This beam carries the tool carriage of a belt-driven gantry and lies on its side. Section datum: middle of the back face, x downward, z toward the tool.

- Rail: 20 mm wide, seat at z = 29, pushed against its lower side; M5 screws every 60 mm into a 12 x 6 mm steel strip.
- Runner blocks and their locating edge: x = -24.5 to 22, up to z = 64.5. Belt clamps: 45 mm wide, z = 68.5 to 78.5. The carriage's neck, 22 mm wide, leaves at the front.
- Belt: 30 mm wide; return run at z = 10.5 to 14.1.
- End blocks: M5 screws at (±25.5, 11) and (±28, 72), reaching in 21 mm; 7 mm sleeves at (-25.5, 11) and (28, 72) at the right-hand end seen from the tool, 3.8 mm deep, mirrored in x at the other end.
- Underside: M5 slot nuts and 5 mm dowels, which stand 4 mm in, at z = 16.5 and 63.5. Back: 8 mm slots at x = ±25.
- Travel: at least 500 mm, for a 210 mm carriage group and two 35 mm buffers.
- Load: 2,760 N down, 102.3 mm from the back.
- 100 a year.

A constant section with slots and cavities along its whole length calls for an extrusion, here in 6063-T6. It is 80 x 80.8 mm and sawn to 835 mm, which leaves 835 - 210 - 70 = 555 mm of travel.

The guide runs in a closed room 51 mm wide. The front slot is 25 mm, so the 22 mm neck clears it by 1.5 mm a side and the 30 mm belt still covers it. The return run has its own 34 x 7 mm cavity.

An extruded seat is not true enough for a rail. The section carries 0.6 mm of stock on the floor there, 0.45 mm on the lower flank and 0.75 mm on the upper one, and the groove is milled out to 20.3 mm wide and 2.5 mm deep. Its lower flank stands exactly at the rail's side and takes the load; the other stays 0.3 mm clear.

Round ports run through the section at the four screw positions, so the threads are tapped without drilling, 23 mm deep. Each sleeve seat leaves 1 mm of wall, the front one to the guide's room and the back one to the 8 mm slot, but only over its 5.2 mm depth. The thread behind it has 2 mm.

CAD program (CadQuery, mm):

```python
"""Bridge profile."""

import math
import cadquery as cq

PROFILE_W = 80
PROFILE_H = 80.8
BRIDGE_L = 835
SIDE = PROFILE_W / 2
CROWN_W, EAVES_Z, BELT_SLOT = 56, 77.5, 25
SIDE_SLOT_Z = (16.5, 63.5)
SIDE_SLOT = (5.2, 1.7, 8.2, 3.2)  # mouth, lip, width and depth of the chamber
FOOT_SLOT, FOOT_SLOT_X = (8.2, 2, 17, 4.5), 25  # 8 mm slots in the back
ROOM_W, ROOM_TOP_W, ROOM_FLOOR, ROOM_STEP, ROOM_ROOF = 51, 47, 27, 66, 79  # room for the guide
RAIL_Z, RAIL_SEAT_W, RAIL_SLOT = 29, 27, (6, 4.5, 12.6, 6.7)
BED_W, BED_H, BED_STOCK = 20.3, 2.5, 0.6  # milled groove that seats the rail
RETURN_W, RETURN_H, RETURN_Z = 34, 7, 12  # cavity for the belt's return run
VOID = [(20, 17), (32, 17), (32, 23.5), (37, 23.5), (37, 56.5), (28, 56.5), (28, 23.5), (20, 23.5)]
PORTS, PORT_TAP = [(-25.5, 11), (25.5, 11), (28, 72), (-28, 72)], 23
SLEEVE_D = 7
SLEEVE_DEPTH = 4.2
LEAD_IN = 0.5
RAIL_W = 20
BED_X = (RAIL_W - BED_W) / 2  # the rail lies against its groove's +x flank, the lower one in the bridge; the other stands clear
INSERT_D = 10
THREAD_PITCH = {2: 0.4, 3: 0.5, 4: 0.7, 5: 0.8, 6: 1, INSERT_D: 1.25, 16: 1.5}


def outline(plane, corners, radius):
    """A polygon of corners (x, y) or (x, y, radius); radius rounds those that name none."""
    points = [cq.Vector(c[0], c[1]) for c in corners]
    for k, (p, corner) in enumerate(zip(points, corners)):
        r = corner[2] if len(corner) > 2 else radius
        a, b = (points[k - 1] - p).normalized(), (points[(k + 1) % len(points)] - p).normalized()
        half = math.acos(a.dot(b)) / 2
        start, end = p + a * (r / math.tan(half)), p + b * (r / math.tan(half))
        middle = p + (a + b).normalized() * (r / math.sin(half) - r)
        plane = plane.lineTo(start.x, start.y) if k else plane.moveTo(start.x, start.y)
        plane = plane.threePointArc((middle.x, middle.y), (end.x, end.y))
    return plane.close()


def drill_point(d):
    return d / 2 / math.tan(math.radians(59))


def core(d):
    return round(d - THREAD_PITCH[d], 1)


def drilled(d, depth):
    """A drilled hole that runs from the origin along -y."""
    contour = [(0, 0), (d / 2, 0), (d / 2, -depth), (0, -depth - drill_point(d))]
    return cq.Workplane("XY").polyline(contour).close().revolve(360, (0, 0), (0, 1))


def t_slot(mouth, lip, width, depth):
    """A T-slot's corners as (across, into the metal)."""
    half = [(mouth / 2, 0), (mouth / 2, lip), (width / 2, lip), (width / 2, lip + depth)]
    return [(-a, b) for a, b in half] + half[::-1]


def both_sides(half):
    return half + [(-c[0], *c[1:]) for c in half[::-1]]


def profile_section(plane):
    half = [(FOOT_SLOT_X + a, b) for a, b in t_slot(*FOOT_SLOT)] + [(SIDE, 0, 2)]
    half += [(SIDE - b, z + a) for z in SIDE_SLOT_Z for a, b in t_slot(*SIDE_SLOT)]
    half += [(SIDE, EAVES_Z, 1.5), (CROWN_W / 2, PROFILE_H, 3), (BELT_SLOT / 2, PROFILE_H), (BELT_SLOT / 2, ROOM_ROOF)]
    half += [(ROOM_TOP_W / 2, ROOM_ROOF, 1), (ROOM_TOP_W / 2, ROOM_STEP + 2), (ROOM_W / 2, ROOM_STEP), (ROOM_W / 2, ROOM_FLOOR, 2)]
    half += [(RAIL_SEAT_W / 2, ROOM_FLOOR), (RAIL_SEAT_W / 2, RAIL_Z + BED_H), (BED_W / 2 + LEAD_IN, RAIL_Z + BED_H)]
    half += [(BED_W / 2 - BED_STOCK, RAIL_Z + z) for z in (BED_H - LEAD_IN - BED_STOCK, BED_STOCK)]
    half += [(RAIL_SLOT[0] / 2, RAIL_Z + BED_STOCK)] + [(-a, RAIL_Z - b) for a, b in t_slot(*RAIL_SLOT)[1:4]]
    section = outline(plane, both_sides(half), 0.4)
    section = outline(section, both_sides([(RETURN_W / 2, RETURN_Z + z) for z in (-RETURN_H / 2, RETURN_H / 2)]), 1)
    for side in (-1, 1):
        section = outline(section, [(side * x, z) for x, z in VOID], 1.5)
    return section.pushPoints(PORTS).circle(core(5) / 2)


length = BRIDGE_L
end_plane = cq.Workplane("XZ", origin=(0, length / 2, 0))

part = profile_section(end_plane).extrude(length)

taps = cq.Workplane("XZ", origin=(0, length / 2, 0)).pushPoints(PORTS).circle(5 / 2).extrude(PORT_TAP)
part = part.cut(taps).cut(taps.rotate((0, 0, 0), (0, 0, 1), 180))

for x, z in PORTS[::2]:
    sleeve = drilled(SLEEVE_D, SLEEVE_DEPTH + 1).translate((x, length / 2, z))
    part = part.cut(sleeve).cut(sleeve.rotate((0, 0, 0), (0, 0, 1), 180))

bed = cq.Workplane("XY", origin=(BED_X, 0, RAIL_Z)).box(BED_W, length, BED_H, centered=(True, True, False))
part = part.cut(bed)

result = part
```
